A hand screw presses a syringe barrel into a 90 degree V groove. Each pump has four, so we need 4,000 a year.

Heights are from the bottom of the groove, in mm. The screw runs in an M5 thread in an aluminium bar, from 34.5 to 43.5. Barrels are 6.5 to 17 across, so their tops lie at 7.9 to 20.5. A plastic tip, 5.5 high, will be moulded round the screw's lower end and must not come off. A plastic knob is bonded on top; its blind hole is 4.05 across and 10.5 deep, with a 90 degree countersink 0.3 deep at its mouth. The knob must stay above the bar on the thinnest barrel.

With tip in place, the screw is fitted from below, before the knob. It presses with 30 N. Wound up hard, the tip meets the bar with up to 400 N. Saline is about.

Fitting from below decides the top end: the stem has to pass an M5 thread, whose core is about 4.1 mm, so it is 4 mm. Its last 7 mm start at 3.6 mm and are knurled, to key the adhesive.

At the lower end a foot, 5 mm across and 1.5 mm thick, stands under a 3 mm spigot, and the tip locks round both. At 400 N the spigot sees 57 MPa, and the foot presses on the plastic with 400 / 12.6 = 32 MPa.

The length from tip to knob is 34.5 mm. On a 6.5 mm barrel the knob then stays 4.3 mm above the bar. A 3.8 mm neck, 1.2 mm long, separates thread and tip.

Stainless 304 stands up to saline. The screw is turned from 5 mm rod, which leaves the foot at full size. The thread's length is turned to about 4.4 mm, and the thread is rolled on that.

CAD program (build123d, mm):

```python
"""Clamp screw. From below: foot, spigot, neck, thread and the knob's stem. z = 0 is the top of the tip, 5.5 above the barrel."""

from build123d import *

LEAD_IN = 0.5
STEM_D = 4
STEM_L = 10
KNOB_LEAD = 0.3
KNURL_D, KNURL_L = 3.6, 7  # the blank: knurled, it grows to 3.9, and the plain stem under it centres the knob
CLAMP_D, CLAMP_L, CLAMP_NECK = 5, 34.5, (3.8, 1.2)  # M5
SPIGOT_D, SPIGOT_L, CLAMP_FOOT_T = 3, 4.5, 1.5


def turned(outline, axis=Axis.Z):
    """Revolves a half section: (radius, z) about Z, or (x, radius) about X."""
    with BuildSketch(Plane.XZ) as section:
        Polygon(*outline, align=None)
    revolve(section.sketch, axis=axis)


def stem(foot):
    """The half section of a knob's stem, from that height up."""
    r, k, top = STEM_D / 2, KNURL_D / 2, foot + STEM_L
    return [(r, foot), (r, top - KNURL_L - r + k), (k, top - KNURL_L), (k, top - LEAD_IN), (k - LEAD_IN, top), (0, top)]


r, s, n, neck, foot = CLAMP_D / 2, SPIGOT_D / 2, CLAMP_NECK[0] / 2, CLAMP_NECK[1], CLAMP_FOOT_T - SPIGOT_L
seat = CLAMP_L + KNOB_LEAD
with BuildPart() as screw:
    turned([(0, -SPIGOT_L), (r, -SPIGOT_L), (r, foot), (s, foot), (s, 0), (n, 0), (n, neck), (r, neck + r - n),
            (r, seat - r + STEM_D / 2), (STEM_D / 2, seat), *stem(CLAMP_L)[1:]])

result = screw.part
```
